- Carries one complete wheel drive on the side of a field robot's frame rail.
- Datum: the wheel axis, at mid-height of the rail. The rail is 50 mm high and 25 mm wide, in weldable aluminium.
- Drive flange: 130 mm across, with four M6 threads on a 112 mm circle at 55, 125, 235 and 305° from forward, and two 5 mm dowels at 90 and 270°.
- Two screw heads, 7.6 mm across and 2.2 mm high, stand out of the drive's face at 0 and 180° on that circle.
- A 22 mm cable neck in a 25 mm rubber sleeve passes 24 mm forward of the axis, on into the rail.
- Load: 1,260 N upward, 68 mm outside the rail, and 40 N m about the axis.
- Both drives must stand in line.
- 240 a year, outdoors.

Four of the drive's screws lie 46 mm above and below the axis, clear of a rail that reaches only 25 mm. So a round plate, 140 mm across, is welded to the rail's side, and the M6 screws go in from behind, above and below the rail.

The wheel's moment is 1,260 N × 68 mm = 86 N m. Over the 92 mm between the screw rows it pulls 940 N per row, 21 mm beyond the rail's edge. In 6.35 mm plate, 131 mm wide there, that gives about 22 MPa, low enough beside a weld in 6061.

The outline and the 6.6 mm screw holes are laser-cut. Two 9 mm holes swallow the screw heads, so the drive sits flat, and a 25 mm hole takes the sleeve. Welding pulls the plates out of line. The dowels set only the drive's place on its plate; its tilt comes from the plate's face, where 0.5 mm across the 130 mm flange turns the wheel by 0.2°. So the plates are cut from 7.94 mm stock. After welding, both outer faces are skimmed parallel, down to the 6.35 mm drawn, and the 5.03 mm dowel holes are reamed in the same setting.

The model, in CadQuery:

```python
"""Axle plate."""

import math
import cadquery as cq

HEAVY = 6.35
AXLE_PLATE_T = HEAVY
CLEAR = {3: 3.4, 4: 4.5, 5: 5.5, 6: 6.6, 8: 9, 12: 12.5}  # screw clearance holes
AXLE_PLATE_D = 140
CABLE_X = 24
CABLE_HOLE = 25
DRIVE_PCD = 112
DRIVE_BOLT_ANGLES = (55, 125, 235, 305)
DOWEL_HOLE = 5.03


def sin(angle):
    return math.sin(math.radians(angle))


def cos(angle):
    return math.cos(math.radians(angle))


def circle_of(pcd, angles):
    return [(pcd / 2 * cos(a), pcd / 2 * sin(a)) for a in angles]


def make_axle_plate():
    return (
        cq.Workplane("XY")
        .circle(AXLE_PLATE_D / 2)
        .extrude(AXLE_PLATE_T)
        .faces(">Z")
        .workplane(origin=(0, 0, 0))
        .pushPoints(circle_of(DRIVE_PCD, DRIVE_BOLT_ANGLES))
        .hole(CLEAR[6])
        .pushPoints(circle_of(DRIVE_PCD, (90, 270)))
        .hole(DOWEL_HOLE)  # the drive's dowels
        .pushPoints([(CABLE_X, 0)])
        .hole(CABLE_HOLE)
        .pushPoints(circle_of(DRIVE_PCD, (0, 180)))
        .hole(CLEAR[8])  # for the heads of the drive cover's screws
    )


result = make_axle_plate()
```
